- Job: hold the tops of two parallel steel channels together at the forward end of a sliding platform's base, so that they cannot spread.
- Datum: the base's centreline. The channels' outer faces are at ±700 mm. Their top flanges are level, 5 mm thick, with a 6.6 mm hole at ±685 mm.
- A wheeled carriage runs between the channels. In a 10° roll it pushes one of them outward with up to 450 N.
- The lower edges of the channels are held separately, against spreading and closing.
- Room: a ramp begins 70 mm aft of the hole line, with its underside 95 mm above the flanges.
- Salt spray.
- Must come off with hand tools.
- 5 a year.

The only load that matters is a pull, so a flat bar is enough. I saw 30 × 5 mm aluminium bar to 1,400 mm, flush with the channels' outer faces, and drill one 6.6 mm hole at each end in a jig. At the hole 23.4 × 5 mm remains, and 450 N makes 4 MPa there. The width is set by the screw, not by strength: it leaves almost 12 mm of metal on either side of the hole.

The bar does nothing against closing. Over 1,370 mm it would bow up or down at about 110 N of compression. The lower joints do that work, so I do not pay for a tube here. Paint keeps the aluminium apart from the steel flange.

The part in FreeCAD (millimetres):

```python
"""Upper tie. x runs to starboard from the bar's port end, so the base's centreline is at x = 700; z = 0 is half-way through the thickness."""

import FreeCAD as App
import Part
from FreeCAD import Vector

Z = Vector(0, 0, 1)
SIDES = (-1, 1)  # port, starboard
UPPER_TIE = (30, 5)
CLEAR = {3: 3.4, 4: 4.5, 5: 5.5, 6: 6.6, 8: 9, 10: 11}
BASE_Y = 700
TIE_T = 5
TIE_SCREW_Y = 685


def bar(stock, length):
    """A sawn length along x from 0."""
    w, h = stock
    return Part.makeBox(length, w, h, Vector(0, -w / 2, -h / 2))


UPPER_TIE_BORES = [Part.makeCylinder(CLEAR[6] / 2, 7, Vector(BASE_Y + s * TIE_SCREW_Y, 0, TIE_T / 2), -Z) for s in SIDES]

tie = bar(UPPER_TIE, 2 * BASE_Y)
for bore in UPPER_TIE_BORES:
    tie = tie.cut(bore)

result = tie
Part.show(result)
```
